Small posts join floor, walls and lid of a sheet-metal junction box on a moving gantry. Datum: the floor's upper face, on the axis of the floor screw.

- Lid's underside: 40 mm up, with an M3 screw on the same axis that enters at most 5 mm
- Floor: 4 mm thick, M3 screw from below, which enters at most 6 mm
- Wall: its inner face stands 5 mm from the axis; an M3 screw at 28 mm height enters 6 mm
- The lid is taken off for service, the wall more rarely
- The box accelerates at 20 m/s²
- Motor lines at 200 V run through the box; its wall and lid are earthed through the posts to the floor, which is bare aluminium. The screws are set in threadlocker
- Clean room; 280 needed a year

With the wall 5 mm from the axis, a 10 mm square bar touches it flat and can't turn while the lid's screw is tightened. So the post is simply 40 mm of square aluminium bar, sawn to length and tapped in a jig. Nothing has to be milled. It isn't anodised, because its bare faces earth the wall and the lid; threads set in threadlocker can't be relied on for that. The lid is anodised, so its underside must be bared where it lies on the posts.

Each end has an M3 thread 7 mm deep, more than either screw reaches. The upper core hole ends 31.5 mm above the floor. The cross thread at 28 mm reaches up to 29.5 mm, so 2 mm of metal stay between them and the lid's and wall's screws never meet.

The cross thread goes right through. That is easier to tap and to clean than a blind hole, and the post can be fitted either way round toward its wall. The wall's screw ends 4 mm short of the far side.

The model, in CadQuery:

```python
"""Box post."""

import cadquery as cq

PITCH = {3: 0.5, 4: 0.7, 5: 0.8, 6: 1, 8: 1.25, 10: 1.5, 16: 2}
POST_W = 10
POST_L = 40
POST_CROSS = 28


def tapped(places, m, depth, pitch=None):
    """A blind thread, with its core hole three pitches deeper. A thread that goes through is drilled at its size."""
    pitch = pitch or PITCH[m]
    return places.cboreHole(m - pitch, m, depth, depth + 3 * pitch)


post = cq.Workplane("XY").box(POST_W, POST_W, POST_L, centered=(True, True, False))
post = tapped(post.faces(">Z").workplane(origin=(0, 0, 0)), 3, 7)
post = tapped(post.faces("<Z").workplane(origin=(0, 0, 0)), 3, 7)
post = post.faces(">X").workplane(origin=(0, 0, POST_CROSS)).hole(3, POST_W)

result = post
```
